A lamp's upper end sits in a tubular aluminium holder with one side cut away, so that the lamp can lean out when it is changed. In use that opening must be shut. Datum: the holder's axis, x toward the opening.

- Holder: a neck 27.4 mm across and 52 mm long, between shoulders 28.4 mm across. Below the neck's top 3 mm, everything beyond x = 4.5 mm is cut away, which opens 142 degrees of it.
- The technician removes and refits the shield by hand, from the open side, with no tools and no loose fasteners.
- It must not slide along the holder or fall off.
- A reflector turns round it; stay within 30 mm of the axis.
- Strong UV-C light and heat from the lamp.
- 1,800 a year.

No tools and no loose fasteners means that the shield must hold itself, so it is a spring clip. Plastic would suffer this close to the lamp; stainless spring steel does not.

The clip wraps 216 degrees of the neck. That covers the 142 degree opening and grips 37 degrees of metal beyond each edge. Its mouth is 2 × 13.7 × sin 72° = 26.1 mm wide, and the neck 27.4 mm, so the clip opens by 1.3 mm as it goes on and then closes behind the widest point.

At 0.46 mm thick it flexes under finger force. It also brings the outside to 28.3 mm, just under the shoulders, so no edge stands proud. Its length is 51.5 mm, which leaves 0.5 mm of play between the shoulders, and these stop it from sliding. It is a plain rectangle, cut by laser and rolled.

The part in build123d (millimetres):

```python
"""Holder shield. A rolled spring clip that snaps over the holder's gate, between the shoulders of its neck."""

import math
from build123d import *

NECK_D = 27.4
NECK_L = 52
SHIELD_T = 0.46
SHIELD_ANGLE = 216
SHIELD_PLAY = 0.5


def sector(inner, outer, angle):
    """Part of a ring, centred on +x."""
    with BuildSketch() as part_ring:
        Circle(outer)
        Circle(inner, mode=Mode.SUBTRACT)
        Polygon((0, 0), *[(2 * outer * math.cos(a), 2 * outer * math.sin(a)) for a in (math.radians(k * angle / 4) for k in range(-2, 3))], align=None, mode=Mode.INTERSECT)
    return part_ring.sketch


with BuildPart() as shield:
    extrude(sector(NECK_D / 2, NECK_D / 2 + SHIELD_T, SHIELD_ANGLE), amount=NECK_L - SHIELD_PLAY)

result = shield.part
```
